Motor cables leave a clamp on top of a robot's elbow and run back over a motor. They need something to be tied to on the way. Coordinates: x forward from the elbow's axis, y to the left of the arm's centre plane.

- Seat: a flat boss, x 110 to 184, y 66 to 140, with M6 threads at (126, 82) and (126, 122).
- The cable clamp takes the boss from x 145 forward.
- Tie points: about (30, 120) and (-80, 120), with the bundle lying on top.
- The motor's top is 9.5 mm below the level of the boss.
- The bundle weighs about 1 kg, and quick stops of the arm may multiply that by five.
- 3,000 a year; indoors, near weld spatter.

A flat bar that reaches back from the boss does the job with no bend. I cut it by laser from 6 mm S235 and paint it black.

It is 64 wide at the two screws, so that it cannot swivel, and narrows to 28 along the cable's line, which a tie passes round easily. The far end lies at x -100, 20 mm past the last tie point. Its front edge at x 138 keeps 7 mm from the clamp.

If all the weight hung at the last tie, five times over, 50 N on the 160 mm of narrow bar would give about 50 MPa, and the bar would sink there by about 1 mm. The motor is 9.5 mm below, so they don't touch.

The part in CadQuery (millimetres):

```python
"""Upper tie bar."""

import cadquery as cq

CLEARANCE = {4: 4.5, 5: 5.5, 6: 6.6, 8: 9, 10: 11, 12: 13.5, 16: 17.5, 20: 24}
BRACKET_SHEET = 6
UPPER_BAR = [(138, 70, 6), (138, 134, 6), (-100, 134, 6), (-100, 106, 6), (80, 106, 20), (110, 70, 6)]
UPPER_BAR_SCREWS = [(126, 82), (126, 122)]

result = cq.Workplane("XY").polyline([(x, y) for x, y, _ in UPPER_BAR]).close().extrude(BRACKET_SHEET)
for x, y, radius in UPPER_BAR:
    result = result.edges(cq.selectors.NearestToPointSelector((x, y, BRACKET_SHEET / 2))).fillet(radius)

result = (
    result.faces(">Z")
    .workplane(origin=(0, 0, BRACKET_SHEET))
    .pushPoints(UPPER_BAR_SCREWS)
    .hole(CLEARANCE[6])
)
```
